Two plug-in wings meet inside a drone's fuselage, and this part joins them. Datum: x from the nose, y from the centreline, z from the ground.

It is glued between plywood frames whose faces stand at x 266 and 415. The fuselage sides are at about ±130. On each side it must hold:
- a carbon sleeve, 28 outside, y 46 to 118, at x 365, z 226
- a 10 mm spar that slides in to y 100, at x 285, z 233
- an M5 thumb screw, at x 313, z 230, which draws the wing in; its head must sit in the open at y 81

Two carbon strips, 40 × 1.5 × 220, will be bonded across the top and bottom to take the bending, which is 100 N m from each wing. Cables leave the sleeves' inner ends and turn aft to plugs at y ±20. Quantity: 60 a year.

The shape is all bores, bosses and thin walls, so at 60 a year I sinter it in PA12, which needs no tool.

The nylon holds things in place and the carbon carries the bending. Flat seats 36 mm apart put the strips' middles 37.7 mm apart: 100,000 / 37.7 = 2,650 N, or 44 MPa in each strip.

The sleeves lie in tubes with 3 mm walls. Over 72 mm the peak pressure on the nylon is 6 × 100,000 / 72² / 28 = 4.1 MPa.

Between the sleeves a 3 mm web and a 2 mm cross wall on the centreline join the seats. The web stands ahead of the spar axis, which leaves the aft side open for the cables. The end walls are 3 mm and carry the small spar's socket, bored 10.3 mm. A guide 37 mm long brings the thumb screw's head out to y 81. Flanges 30 mm long give glue area on both frames.

The model, in FreeCAD:

```python
"""Front saddle."""

import math
import FreeCAD as App
import Part
from FreeCAD import Vector

HALF_SPAN = 1000
PIVOT = (365, 226)  # x and z of the pod pivot
INCIDENCE = 5
BOND = 0.1  # bond line on every glued face
PLY = 4
FRAME_X = [262, 415]
SADDLE_END, SADDLE_H, SADDLE_WALL, SADDLE_GAP = -882, 18, 3, 46  # SADDLE_END lies along the spar, from the pod
SLEEVE_D, SLEEVE_L, SADDLE_FLANGE, SADDLE_CAP = 28, 72, 2, 40  # two carbon caps take the wings' bending across each saddle
ROOT_Y = -885
SLIDE = 0.3
FRONT_SPAR_X, FRONT_SPAR_D, FRONT_SPAR_Y = -80, 10, -900
LOCK_X = -52
LOCK_BOSS = 12
LOCK_GUIDE = 37


def rod(d, x, y0, y1):
    """A round bar along y, placed along the wing's chord and from the pod."""
    a = math.radians(INCIDENCE)
    start = Vector(PIVOT[0] + x * math.cos(a), HALF_SPAN + y0, PIVOT[1] - x * math.sin(a))
    return Part.makeCylinder(d / 2, y1 - y0, start, Vector(0, 1, 0))


def block(x0, x1, y0, y1, z0, z1):
    return Part.makeBox(x1 - x0, y1 - y0, z1 - z0, Vector(x0, y0, z0))


x0, x1 = FRAME_X[0] + PLY + BOND, FRAME_X[1] - BOND
x, reach, low, high = PIVOT[0], SADDLE_CAP / 2, PIVOT[1] - SADDLE_H, PIVOT[1] + SADDLE_H
end = HALF_SPAN + SADDLE_END
web = x - 14.5 - SADDLE_WALL / 2  # on the side away from the plugs

half = block(x0, x1, end - SADDLE_WALL, end, low, high).multiFuse([
    rod(SLEEVE_D + 2 * SADDLE_WALL, 0, SADDLE_GAP - HALF_SPAN, SADDLE_END),
    block(x - reach, x + reach, 0, end - 1, low, low + SADDLE_FLANGE),
    block(x - reach, x + reach, 0, end - 1, high - SADDLE_FLANGE, high),
    block(web, web + SADDLE_WALL, 0, SADDLE_GAP + 10, low, high),
    block(x + 1 - reach, x + reach - 1, 0, SADDLE_FLANGE / 2, low, high),
    block(x0, x0 + SADDLE_FLANGE, end - 30, end, low, high),
    block(x1 - SADDLE_FLANGE, x1, end - 30, end, low, high),
    rod(FRONT_SPAR_D + 6, FRONT_SPAR_X, FRONT_SPAR_Y, SADDLE_END),
    rod(LOCK_BOSS - 1, LOCK_X, SADDLE_END - LOCK_GUIDE, SADDLE_END),
]).removeSplitter()

for bore in (
    rod(SLEEVE_D + 2 * BOND, 0, SADDLE_END - SLEEVE_L - 1, ROOT_Y + 10),
    rod(FRONT_SPAR_D + SLIDE, FRONT_SPAR_X, FRONT_SPAR_Y - 1, ROOT_Y + 10),
    rod(5.5, LOCK_X, SADDLE_END - LOCK_GUIDE - 1, ROOT_Y + 10),
):
    half = half.cut(bore)

result = half.fuse(half.mirror(Vector(0, 0, 0), Vector(0, 1, 0))).removeSplitter()
Part.show(result)
```
